Everything that turns in a stepper motor sits on this part. From its front end: a sun gear's 4.03 mm shank is pressed 9 mm into it; a lip seal runs at 3.8 to 6.8 mm on an 8 mm track; bearings with 8 mm bores and 7 mm width start at 10.6 and 54.6 mm. Two toothed iron cores with 8 mm H7 bores, each 13 mm long, lie at 21.6 and 37.6 mm. They are pressed on from opposite ends, with a ring magnet between them, 33 mm outside, 10 mm inside and 3 mm thick, magnetised along the axis. Loose rings fill the gaps between cores and bearings. The rear must offer 15 mm of plain 8 mm shaft, ending at 79.6 mm. Torque is 1.23 N·m at up to 1,000 rpm. 10,000 a year.

The magnet drives its flux through the two cores, and both sit directly on the shaft. A magnetic shaft would short them, so it is stainless 303, which is non-magnetic and turns freely.

Diameters step up from each end toward the middle, so each piece passes the seats before its own: 8.00 mm ends, 8.002 mm at the bearings, 8.02 mm at the cores. A hub 9.9 mm across and 3 mm long centres the magnet and stops both cores, which fixes their spacing without a gauge. In a plain corner a grinding wheel leaves a radius, some 0.1 to 0.2 mm, and the cores' sharp-edged bores would stop short of the hub by up to as much. So each core seat ends beside the hub in a relief, 1 mm wide and 0.15 mm deep, in which the wheel runs out. That leaves 12 mm of seat under each 13 mm core.

The nose has a 4 mm H7 bore, 9.5 mm deep. The shank swells the nose when it goes in, and the shank ends at 9 mm, before the bearing seat at 10.6 mm. The wall there is 2 mm, and 1.23 N·m gives only about 13 MPa of torsion.

The shaft is turned from both ends and ground between centres, so that all seats share one axis. The rear has a 60° centre hole, 2 mm across, with a 1 mm pilot that keeps the centre's tip free; in a plain 90° cone a usual 60° centre would touch only with its tip. The front centre runs in the mouth of the nose's bore. At a 90° chamfer it would bear only on the bore's sharp rim, so that chamfer is 60° too, 4.6 mm across and about 0.5 mm deep.

The part in FreeCAD (millimetres):

```python
"""Motor shaft."""

import FreeCAD as App
import Part
from FreeCAD import Vector
from math import radians, tan

lead_in, edge_break = 0.5, 0.3
press = 0.02
ream_stock = 0.2
drill_point = 140
out_flange_t = 9.5
housing_l = 47
in_flange_t = 5.5
shank_d = 4
sun1_seat_l = 9.5
sun1_drill_l = 10.5
front_cap_l, stack_l, rear_cap_l = 11, 33, 12
front_shaft_l = 8.6
core_l = 13
magnet_t = 3
hub_d, centre_d = 9.9, 2  # the shaft's hub centres the magnet and stops both cores
relief_w, relief_h = 1, 0.15  # at ground shoulders
centre_pilot_d, centre_l, centre_angle = 1, 2, 60  # the shaft is ground between centres; the front one runs in the bore's mouth
motor_shaft_d, rear_shaft_l = 8, 15
motor_bearing_w = 7
motor_bearing_press = 0.002
spacer_l = 4
in_flange_at = out_flange_t + housing_l
motor_at = in_flange_at + in_flange_t
stack_at = motor_at + front_cap_l
rear_cap_at = stack_at + stack_l
motor_end = rear_cap_at + rear_cap_l
core_inset = (stack_l - 2 * core_l - magnet_t) / 2
core_at = stack_at + core_inset
magnet_at = core_at + core_l
core_end = rear_cap_at - core_inset
motor_shaft_at = motor_at - front_shaft_l
motor_shaft_l = motor_end + rear_shaft_l - motor_shaft_at


def chamfered(corners):
    """Corners (diameter, z) or (diameter, z, chamfer) of a closed half section, with the chamfers cut in."""
    out = []
    for before, corner, after in zip(corners[-1:] + corners[:-1], corners, corners[1:] + corners[:1]):
        here = Vector(corner[0] / 2, 0, corner[1])
        if len(corner) == 2:
            out.append(corner)
            continue
        for other in (before, after):
            p = here + (Vector(other[0] / 2, 0, other[1]) - here).normalize() * corner[2]
            out.append((2 * p.x, p.z))
    return out


def half_section(*corners):
    points = [Vector(d / 2, 0, z) for d, z in chamfered(list(corners))]
    return Part.Face(Part.makePolygon(points + points[:1]))


def point_depth(d):
    return d / 2 / tan(radians(drill_point / 2))


def blind_hole(d, depth, drill_d, drill_depth, mouth=edge_break, mouth_angle=90):
    """A chamfered hole, tapped or reamed, that runs from z = 0 toward +z and ends in the drill's point."""
    mouth_h = mouth / tan(radians(mouth_angle / 2))
    section = half_section((0, 0), (d + 2 * mouth, 0), (d, mouth_h), (d, depth), (drill_d, depth), (drill_d, drill_depth), (0, drill_depth + point_depth(drill_d)))
    return section.revolve(Vector(0, 0, 0), Vector(0, 0, 1), 360)


def motor_shaft_section():
    """Plain ends, the two bearing seats, the seats of the cores, and between them the hub with a relief on each side."""
    d, bearing_seat, core_seat = motor_shaft_d, motor_shaft_d + motor_bearing_press, motor_shaft_d + press
    first, hub, last, reach = core_at - motor_shaft_at, magnet_at - motor_shaft_at, core_end - motor_shaft_at, spacer_l + motor_bearing_w
    relief_d, hub_end = core_seat - 2 * relief_h, hub + magnet_t
    centre_h = (centre_d - centre_pilot_d) / 2 / tan(radians(centre_angle / 2))
    return [(0, 0), (d, 0, lead_in), (d, first - reach - lead_in), (bearing_seat, first - reach), (bearing_seat, first - lead_in), (core_seat, first),
            (core_seat, hub - relief_w), (relief_d, hub - relief_w), (relief_d, hub), (hub_d, hub),
            (hub_d, hub_end), (relief_d, hub_end), (relief_d, hub_end + relief_w), (core_seat, hub_end + relief_w),
            (core_seat, last), (bearing_seat, last + lead_in), (bearing_seat, last + reach), (d, last + reach + lead_in), (d, motor_shaft_l, lead_in),
            (centre_d, motor_shaft_l), (centre_pilot_d, motor_shaft_l - centre_h), (centre_pilot_d, motor_shaft_l - centre_l),
            (0, motor_shaft_l - centre_l - point_depth(centre_pilot_d))]


sun_seat = blind_hole(shank_d, sun1_seat_l, shank_d - ream_stock, sun1_drill_l, mouth_angle=centre_angle)
shaft = half_section(*motor_shaft_section()).revolve(Vector(0, 0, 0), Vector(0, 0, 1), 360)

result = shaft.cut(sun_seat)
Part.show(result)
```
